A 7 inch touch module sits in a window of a plastic wall and has to be held from behind. Zero is the wall's front face; depths count backward.

The wall is 3 mm thick and its opening about 167 mm wide. The module's glass overlaps the opening in front, on a closed-cell foam gasket, 6 mm wide and about 3,400 mm² in area, that must be squeezed from 2 to 1.4 mm all round, no more. In that state the module's back lies at depth 14.6. The module's body is 166 mm wide. It has two M4 threads in its back, 8 mm deep, 60 mm to each side on the horizontal centre line. Plugs occupy the back from 22 mm below that line. Behind the wall there is room to 110 mm each side and to a depth of 40 mm. The module weighs 420 g, is pressed by fingers all day, and must come out with a hexagon key. 1,500 a year.

The gasket's squeeze should not depend on the fitter's feel, so the part's own depth sets it. It is a hat: the crown lies on the module's back, and two feet bear on the wall's inner face. The step between them is 14.6 − 3 = 11.6 mm. When the screws are tight and the feet touch, a stiff strip leaves the gasket at 1.4 mm.

A flat strip is too limber for that. Soft closed-cell foam pushes back with about 0.04 N/mm² at this squeeze, so the gasket puts 136 N on the clamp, 68 N on each foot. The foot bears 28.5 mm outside the screw, and over that length 30 × 1.5 mm of aluminium (I = 8.4 mm⁴) would bend by 68 × 28.5³ / (3 × 70,000 × 8.4) = 0.89 mm. Strip and foam would share the 0.6 mm, and the gasket would stay at about 1.75 mm. So the crown's two long edges are turned back as flanges 10 mm high, reaching to 82 mm each side, with the crown 30 mm wide over them. They raise I to about 550 mm⁴. Legs and feet are only 22 mm wide (I = 6.2 mm⁴): their edges lie inside the flanges' bends, so the sheet doesn't tear where a flange ends.

What give is left comes from three places. The flanged crown bends by 68 × 28.5³ / (3 × 70,000 × 550) = 0.014 mm, the last 6.5 mm without flanges by 68 × 6.5³ / (3 × 70,000 × 6.2) = 0.014 mm, and the leg, 2.25 mm inside the foot's bearing edge, adds 68 × 2.25² × 11.6 / (70,000 × 6.2) = 0.009 mm. That is 0.04 mm in all, and the gasket lies at 1.44 mm at most.

Aluminium 5052, 1.5 mm thick, is laser-cut and bent six times: the feet first, then the legs, and last the flanges, over a die that fits between the legs. At 30 mm wide the crown reaches 15 mm below the centre line and leaves the plugs free; its flanges end at depth 24.6, within the 40 mm of room. Its legs stand 2.5 mm outside the module's body, and the feet run from 87 to 101 mm each side, beyond the opening. Two M4 × 8 screws pass 4.5 mm holes and reach 6.5 mm into the module's threads. One strip across the middle holds both sides, and once the head is lifted off, its screws and the module's plugs are all that has to be undone.

CAD program (build123d, mm):

```python
"""Screen clamp."""

import math
from build123d import *

WALL = 3  # large mouldings
SCREEN_BODY = (166, 96, 16)
GASKET_GAP = 1.4
SCREEN_SCREW_X, CLAMP_T, CLAMP_W, CLAMP_X, CLAMP_END = 60, 1.5, 30, 87, 101
CLAMP_FLANGE, CLAMP_FLANGE_X, CLAMP_FOOT_W = 10, 82, 22  # flanges stiffen the crown; legs and feet are narrower, so that the sheet doesn't tear at the flanges' ends
CLEAR = {3: 3.4, 4: 4.5, 5: 5.5, 6: 6.6, 8: 9, 10: 11}


def sin(angle):
    return math.sin(math.radians(angle))


def tan(angle):
    return math.tan(math.radians(angle))


def rim(points):
    """The edges of a closed figure; a corner with a third number is rounded by it."""
    corners = []
    for before, here, after in zip([points[-1], *points], points, [*points[1:], points[0]]):
        p = Vector(*here[:2])
        a, b = (Vector(*before[:2]) - p).normalized(), (Vector(*after[:2]) - p).normalized()
        half, r = a.get_angle(b) / 2, here[2] if len(here) > 2 else 0
        corners.append((p + a * r / tan(half), p + (a + b).normalized() * (r / sin(half) - r), p + b * r / tan(half)) if r > 0 else (p,))
    edges = []
    for here, after in zip(corners, [*corners[1:], corners[0]]):
        if len(here) == 3:
            edges.append(Edge.make_three_point_arc(*here))
        if (after[0] - here[-1]).length > 1e-6:
            edges.append(Edge.make_line(here[-1], after[0]))
    return edges


def figure(points, plane=Plane.XY):
    """The sketch of a closed figure on a plane."""
    face = Face(Wire(rim(points)))
    return plane * (face if face.normal_at().Z > 0 else Face(Wire(rim(points[::-1]))))


def inward(points, wall, closed=False):
    """The line that lies a wall's thickness to the left; open ends stay level or upright."""
    result, last = [], len(points) - 1
    for k, here in enumerate(points):
        p = Vector(*here[:2])
        ways = [(p - Vector(*points[k - 1][:2])).normalized()] * (closed or k > 0) + [(Vector(*points[(k + 1) % len(points)][:2]) - p).normalized()] * (closed or k < last)
        a, b = [Vector(-w.Y, w.X) for w in (ways[0], ways[-1])]
        if len(ways) == 1:
            shift = Vector(wall / a.X, 0) if abs(a.X) > 0.3 else Vector(0, wall / a.Y)
        else:
            shift = (a + b) * wall / (1 + a.dot(b))
        radius = [max(here[2] - math.copysign(1, a.cross(b).Z) * wall, 0)] if len(here) > 2 else []
        result.append((p.X + shift.X, p.Y + shift.Y, *radius))
    return result


def walled(points, wall):
    return [*points, *inward(points, wall)[::-1]]


CLAMP_BACK = GASKET_GAP - SCREEN_BODY[2] - CLAMP_T
CLAMP_LINE = [(-CLAMP_END, -WALL - CLAMP_T), (-CLAMP_X, -WALL - CLAMP_T, CLAMP_T), (-CLAMP_X, CLAMP_BACK, 2 * CLAMP_T), (CLAMP_X, CLAMP_BACK, 2 * CLAMP_T),
    (CLAMP_X, -WALL - CLAMP_T, CLAMP_T), (CLAMP_END, -WALL - CLAMP_T)]
CROWN_FRONT = CLAMP_BACK + CLAMP_T  # lies on the module's back
CROWN_LINE = [(CLAMP_W / 2, CROWN_FRONT - CLAMP_FLANGE), (CLAMP_W / 2, CROWN_FRONT, 2 * CLAMP_T), (-CLAMP_W / 2, CROWN_FRONT, 2 * CLAMP_T),
    (-CLAMP_W / 2, CROWN_FRONT - CLAMP_FLANGE)]

with BuildPart() as clamp:
    extrude(figure(walled(CLAMP_LINE, CLAMP_T), Plane.XZ.offset(-CLAMP_FOOT_W / 2)), CLAMP_FOOT_W)
    extrude(figure(walled(CROWN_LINE, CLAMP_T), Plane.YZ.offset(-CLAMP_FLANGE_X)), 2 * CLAMP_FLANGE_X)  # the crown with its flanges
    with GridLocations(2 * SCREEN_SCREW_X, 0, 2, 1):
        Hole(CLEAR[4] / 2)

result = clamp.part
```
